A plastic hood carries the power lead onto a motor's flat, painted aluminium top. The joint must keep water out to IP65 at about 107 °C. We need one seal per motor, 10,000 a year.

Datum: the middle of the hood's foot, Y toward the rear.
- Hood: 32 mm (X) by 27.5 mm (Y). It presses with its rim, 1.8 mm wide, and with a cross wall from Y 8.05 to 9.85. Round each foot it also presses with a boss, 8.8 mm across, that runs into the side wall.
- It stands on four round feet, 5.4 mm across, at X ±12.8 and Y -9.25 and +5.75. They hold it 0.8 mm off the housing, with a screw through each. The screw holes go through the housing's wall, so thread sealant closes them, fresh at every refit.
- The housing has an opening 16.8 by 5.4 mm, corners R1.7, centred at Y 5.15. A plug fills most of it.
- A joint between two housing parts crosses under the hood at Y 10.75.

A mechanic may take the hood off and refit it in the field.

Since the feet fix the gap at 0.8 mm, thickness alone sets the squeeze: 1 mm silicone sheet gives 20%, however hard the screws are turned. A flat piece like this is cut with a steel-rule die.

It is one sheet over the whole foot, not a frame along the rim. Only the opening and a slot for each of the four feet are cut out. A frame would leave the cross wall nothing to press on, and that wall is what seals the opening from the housing joint behind it. A full sheet also keeps its shape in the hand.

The outline is 32.6 by 28.1 mm, 0.3 mm past the hood all round, so a slightly shifted gasket still lies under the rim. The feet stand in slots 5.6 mm wide, each open to the nearer side edge, and the slots' round inner ends locate the sheet. Between them and the opening 1.6 mm of rubber remains, all of it under the boss, and the seal runs there.

Closed holes would leave a strip of only 0.7 mm outside each foot. That is less than the sheet's thickness, and a steel-rule die would tear it or cut it through. With the slots the seal loses nothing that counts, as the boss still presses 1.6 mm of rubber round the rest of the foot.

The part in FreeCAD (millimetres):

```python
"""Hood gasket.

The origin is the middle of the hood's foot, with Y toward the rear. HOOD_FROM and the sizes named *_AT
are distances behind the motor's mounting face; HOOD_AT, the hood's middle, is taken off them.
"""

import math

import FreeCAD as App
import Part
from FreeCAD import Vector

WINDOW_W, WINDOW_L, WINDOW_R, WINDOW_AT = 16.8, 5.4, 1.7, 91.4  # for the hood's plug
HOOD_W = 32
HOOD_L = 27.5
HOOD_FROM = 72.5
HOOD_SCREW_X, HOOD_SCREWS_AT = 12.8, (77, 92)
HOOD_GASKET_T = 1
HOOD_FOOT_D = 5.4  # four feet stand on the housing and set the gasket's squeeze
HOOD_AT = HOOD_FROM + HOOD_L / 2
HOOD_SCREWS = [(side * HOOD_SCREW_X, y) for y in HOOD_SCREWS_AT for side in (-1, 1)]


def rounded_plate(width, length, radius, y=0):
    plate = Part.makeBox(width, length, HOOD_GASKET_T, Vector(-width / 2, y - length / 2, 0))
    corners = [e for e in plate.Edges if e.BoundBox.ZLength > HOOD_GASKET_T / 2]
    return plate.makeFillet(radius, corners)


def foot_slot(x, y):
    r = (HOOD_FOOT_D + 0.2) / 2
    end = Part.Arc(Vector(x, y - r, 0), Vector(x - math.copysign(r, x), y, 0), Vector(x, y + r, 0))
    sides = Part.makePolygon([
        Vector(x, y + r, 0),
        Vector(2 * x, y + r, 0),
        Vector(2 * x, y - r, 0),
        Vector(x, y - r, 0),
    ])
    return Part.Face(Part.Wire([end.toShape()] + sides.Edges)).extrude(Vector(0, 0, HOOD_GASKET_T))


gasket = rounded_plate(HOOD_W + 0.6, HOOD_L + 0.6, 1)
for x, y in HOOD_SCREWS:  # slots from the feet out past the side edges, as a die can't cut a strip of 0.7
    gasket = gasket.cut(foot_slot(x, y - HOOD_AT))
gasket = gasket.cut(rounded_plate(WINDOW_W, WINDOW_L, WINDOW_R, WINDOW_AT - HOOD_AT))

result = gasket
Part.show(result)
```
